A ceiling fan's 24 V controller board needs a cover against touch, dust and stray leads. The board is fitted first and its leads are plugged in; the cover follows from above.

Datum: the centre of the board's upper face, z up.

- Board: 72 x 76 mm (x, y) with 6 mm corner radii, 1.6 mm thick, on four metal posts with M3 threads at (±30, ±32). All leads but the supply's leave downwards through a 12 mm hole in its middle.
- Plugs and looped leads stand up to 15 mm above the board.
- The supply's plug is at (24, 0) and is joined from above after the cover is on. It needs a 20 mm opening.
- The cover passes a hatch of 120 x 88 mm with 20 mm corner radii, centred on the board.
- A steel floor lies 35 mm above the board.
- Faults on the board must not set the cover alight.
- Room air up to 40 °C, plus the board's own heat.
- 50,000 a year.

Because the leads are plugged in first, the cover is a hood, open downwards. At 50,000 a year it is moulded, in flame-retardant PC-ABS, with 2 mm walls and 1° of draft.

It measures 80 x 84 x 24 mm at the rim. That leaves about 2 mm round the board and 2 mm to each long side of the hatch. Four posts inside, 19 mm long, stand on the board at its screw holes. They set the roof's height, clear the 15 mm of plugs and leads, and let the same four M3 screws clamp hood and board together. The posts end 3 mm short of the rim, so the rim reaches 1.4 mm past the board's underside and covers its edge.

The screw holes are cored through the posts, 3.4 mm at the roof and slightly wider below, so they need no drilling. A 20 mm hole in the roof lies over the supply's plug. The roof's outer edge is rounded by 3 mm.

The part in CadQuery (millimetres):

```python
"""Controller case, drawn upside down: its rim is at z = 0 and its roof at z = -24.

To fit it, turn it over about the x axis and set the rim 3 mm below the board's upper face.
"""

from math import radians, tan
import cadquery as cq

WALL, DRAFT = 2, 1  # of the mouldings
CASE, CASE_R, POST_D, POST_H, PLUG_HOLE = (80, 84, 24), 8, 7, 19, 20
BOARD_BOLT = (30, 32)
SUPPLY_PLUG = (24, 0)
CLEAR = {3: 3.4, 4: 4.5, 5: 5.5}


def corners(x, y):
    return [(x, y), (-x, y), (-x, -y), (x, -y)]


def slope(angle):
    return tan(radians(angle))


BOARD_BOLTS = corners(*BOARD_BOLT)


def drafted_block(x, y, r, depth):
    """A rounded block from z = 0 down, narrowing with the draft."""
    outline = cq.Sketch().rect(y, x).vertices().fillet(r)
    return cq.Workplane("YX").placeSketch(outline).extrude(depth, taper=DRAFT)


def cones(r1, r2, height, z):
    """Upright cones at the board bolts, standing on the height z."""
    cone = cq.Solid.makeCone(r1, r2, height)
    return (
        cq.Workplane("XY", origin=(0, 0, z))
        .pushPoints(BOARD_BOLTS)
        .eachpoint(lambda loc: cone.moved(loc), useLocalCoordinates=True)
    )


def case_outside():
    """The case as a solid block; its rim is at z = 0. It is fitted rim down, as a hood over the board."""
    return drafted_block(CASE[0], CASE[1], CASE_R, CASE[2]).faces("<Z").edges().fillet(1.5 * WALL)


floor = WALL - CASE[2]
case = (
    case_outside()
    .cut(drafted_block(CASE[0] - 2 * WALL, CASE[1] - 2 * WALL, CASE_R - WALL, -floor))
    .union(cones(POST_D / 2, POST_D / 2 - slope(DRAFT) * POST_H, POST_H, floor))
    .faces(cq.selectors.NearestToPointSelector((0, 0, floor)))
    .edges()
    .fillet(WALL / 2)
    .cut(cones(CLEAR[3] / 2, CLEAR[3] / 2 + slope(DRAFT / 2) * (WALL + POST_H), WALL + POST_H, -CASE[2]))
)

result = case.copyWorkplane(cq.Workplane("XY")).pushPoints([SUPPLY_PLUG]).hole(PLUG_HOLE)
```
